To read the knee's angle, a small stub on the knee's axis has to stay still with the thigh while the shank turns beneath it. I need the part that holds this stub. Its load is the drag of a potentiometer, next to nothing.

Use the thigh's inboard side face as datum, with heights from the knee's axis. An M4 screw already enters the thigh 49 mm above the axis, and the part can go under its head. The next screw head is at 71 mm. The shank's side plate turns about the axis from -3 to 110°. It is 25 mm wide, centred on the axis. It stands 8.5 mm out from the datum face, and its chamfered top reaches 14.1 mm from the axis. The stub is a 6 mm spacer with an M3 thread; it must seat 17.5 mm out from the datum, on the axis, and point away from the leg.

Two a year.

The part has to step over a moving plate, so it is a Z of sheet metal: down the thigh, out over the shank's plate, and down again to the axis. With almost no load, 1.5 mm sheet is enough. 5052-H32 takes the 1.5 mm inside bend radius without cracking.

The middle leg runs 22.5 mm above the axis, 8.4 mm clear of the turning plate's top and 5.9 mm clear of its long edge at full bend. The lower leg's inner face is 16 mm out from the thigh, 7.5 mm clear of the plate, which leaves room for the head of the stub's screw. Its outer face is at 17.5 mm, where the stub seats.

The strip is 16 mm wide and ends 56 mm above the axis, short of the next screw head. One 4.3 mm hole at 49 mm uses the existing screw. With a single screw the bracket could be knocked round, which would falsify the angle. It is lined up when the sensor is zeroed, and both must be done again after a knock.

The part in build123d (millimetres):

```python
"""Knee bracket. A Z that reaches from the thigh over the shank's cheek to the knee's axis."""

from build123d import *

CLEAR = {3: 3.2, 4: 4.3, 5: 5.3, 6: 6.4}
TUBE_START = 43
PLUG_HOLES = (6, 15, 28)  # from the tube's end
KNEE_SCREWS = [TUBE_START + h for h in PLUG_HOLES[::2]]  # from the knee, up and down
BRACKET_T = 1.5
BRACKET_R = 1.5
BRACKET_W = 16
BRACKET = (56, 24, -7, 17.5)  # top, web and bottom over the knee; offset
BOTTOM = (Align.CENTER, Align.CENTER, Align.MIN)
Z = (0, 0, 1)
NZ = (0, 0, -1)


def hole(mouths, way, d, depth, lead=0):
    """Plain holes from their mouths along way, with a lead-in."""
    with Locations(*(Plane(origin=m, z_dir=way) for m in mouths)):
        Cylinder(d / 2, depth, align=BOTTOM, mode=Mode.SUBTRACT)
        if lead:
            Cone(d / 2 + lead, d / 2, lead, align=BOTTOM, mode=Mode.SUBTRACT)


(top, web, bottom, offset), t = BRACKET, BRACKET_T
with BuildPart() as bracket:
    with BuildSketch(Plane.ZY):
        Polygon((0, top), (0, web - t), (offset - t, web - t), (offset - t, bottom), (offset, bottom), (offset, web), (t, web), (t, top), align=None)
        corners = lambda *points: [v for v in vertices() if (round(v.X, 2), round(v.Y, 2)) in points]
        fillet(corners((t, web), (offset - t, web - t)), BRACKET_R)
        fillet(corners((0, web - t), (offset, web)), BRACKET_R + t)
    extrude(amount=BRACKET_W / 2, both=True)
    hole([(0, KNEE_SCREWS[0], 0)], Z, CLEAR[4], t)
    hole([(0, 0, offset)], NZ, CLEAR[3], t)

result = bracket.part
```
